- Closes the underside of a drone's motor mount and carries the speed controller, so that both come down together.
- Datum: the motor's axis, x outward. The mount's flat rim is 36 mm wide and ends at x = 30. Its pocket runs from x = -27.5 to 28 and is 32 mm wide.
- The rim has M2.5 threads at x = -9 and 16, y = ±14.5.
- The controller is 28 x 16 mm, its long edges rounded by 2 mm, weighs 12 g and lies on the upper side, centred at x = 5, on heat-conducting tape.
- About 105 W passes through the controller in hover, and its losses must get out.
- Landing at 18 g puts about 2 N on the cover.
- Air is blown down past the mount by the propeller; there is dust and dripping water.
- 200 a year.

With only 2 N to carry, the cover is there for heat and access. A flat laser-cut sheet does both. I use 1 mm 5052, which conducts well and resists the damp without a coating.

The outline, 57.5 x 36 mm with 3 mm corners, follows the mount's rim along the sides and the outer end, so nothing stands out to catch. The inner end stops level with the pocket's edge and has no lap there; the play of the screws can open a slit of 0.2 mm, which is harmless beside the 3 mm slots. Four 2.9 mm holes clear the M2.5 screws.

Five slots of 16 x 3 mm are open to the air below. The middle three lie under the controller, 6 mm apart. Its rounded edges leave a flat 12 mm wide, so the slots run 2 mm past it at each end, and a little air gets through there. With the tape cut out over them, air reaches its back, while 3 mm strips between them hold the tape and draw heat away. The outer two open directly into the pocket at either end of the controller, and water can leave by them. Closed sheet under the controller would give the tape more contact, but no air would touch its lower face.

The part in build123d (millimetres):

```python
"""Mount cover."""

from build123d import *

M25_CLEAR = 2.9
MOUNT_NOSE = 30
MOUNT_W = 36
MOUNT_R = 3
POCKET_FROM = -27.5
WINDOW_XS = (-9, 16)
COVER_Y = 14.5
COVER_T = 1
COVER_VENT_XS, COVER_VENT = (-16, -3, 3, 9, 22), (3, 16)
COVER_HOLES = [(x, s * COVER_Y) for x in WINDOW_XS for s in (1, -1)]
CUT = Mode.SUBTRACT

with BuildPart() as part:
    with BuildSketch():
        with Locations(((POCKET_FROM + MOUNT_NOSE) / 2, 0)):
            RectangleRounded(MOUNT_NOSE - POCKET_FROM, MOUNT_W, MOUNT_R)
        with Locations(*COVER_HOLES):
            Circle(M25_CLEAR / 2, mode=CUT)
        with Locations(*[(x, 0) for x in COVER_VENT_XS]):
            SlotOverall(*COVER_VENT[::-1], rotation=90, mode=CUT)
    extrude(amount=COVER_T)

result = part.part
```
